A robot's welding gun hangs from its mounting plate by two of these parts, one on each side. Fitters unscrew them to take the gun out, and the electrodes must return to the same point.

Origin: the first upper dowel; x along the joint, y up. Both joint faces lie in one plane.
- Mounting plate, y = 0: 10 mm dowels, fast in that plate, at x = 0 and 118. M10 threads at x = 24, 59 and 94.
- Gun, y = −135: M10 screws at x = −44, 31 and 106. Its side plate has a hole and a slot for 10 mm dowels at x = −22 and 84; this part holds those dowels.
- Load: 2.4 kN in any direction, 300 mm below the upper joint, shared by the pair.
- Spatter and cooling water.
- 800 a year.

Each side takes 1.2 kN × 300 mm = 360 N m in its own plane. Screws alone would let the joint creep, so the dowels carry it: 360 / 0.118 = 3.1 kN each. The first also takes the 1.2 kN itself, 3.3 kN in all, or about 22 MPa of bearing on 15 mm of dowel in the 15.88 mm 6061-T6 plate. Sideways the pair acts as a frame. Each plate then bends by 1.2 kN × 67.5 mm = 81 N m at its joints, about 18 MPa across the upper row of holes.

The outline is laser cut. It widens downward because the lower row reaches 44 mm further back than the upper. Holes that locate are finished on the mill.

The upper dowels are already fast in another piece, so their spacing may vary. One gets a reamed hole, the other a slot 1 mm longer than wide that points at the first. The lower pair is reamed round in both places, since this plate holds those dowels. Screw holes are 11 mm. Tumbling breaks the edges.

The model, in CadQuery:

```python
"""Gun cheek. The brief's origin, the first upper dowel, lies at (-76, -140) here; x and y run the same way."""

import cadquery as cq

SLOT_PLAY = 1  # along the slot for a dowel that only clocks
CLEARANCE = 11  # for M10 screws
PIN = 10  # H7 holes for dowels and pins

TOP_SPOTS, TOP_PINS = [(-52, -140), (-17, -140), (18, -140)], [(-76, -140), (42, -140)]
CHEEK_SPOTS, CHEEK_PINS = [(-120, -275), (-45, -275), (30, -275)], [(-98, -275), (8, -275)]

# A third number rounds that corner.
T = 15.88
CORNERS = ((-92, -125, 4), (-150, -225, 10), (-144, -300, 6), (58, -300, 6), (58, -125, 4))

cheek = cq.Workplane("XY").polyline([c[:2] for c in CORNERS]).close().extrude(T)
for u, v, r in CORNERS:
    cheek = cheek.edges("|Z").edges(cq.selectors.NearestToPointSelector((u, v, T / 2))).fillet(r)

# A hole and a slot for two dowels that are fast in another piece, so that their distance may scatter
result = (
    cheek.faces(">Z").workplane(origin=(0, 0, 0))
    .pushPoints(TOP_SPOTS + CHEEK_SPOTS).hole(CLEARANCE)
    .pushPoints(CHEEK_PINS + TOP_PINS[:1]).hole(PIN)
    .pushPoints(TOP_PINS[1:]).slot2D(SLOT_PLAY + PIN, PIN).cutThruAll()
)
```
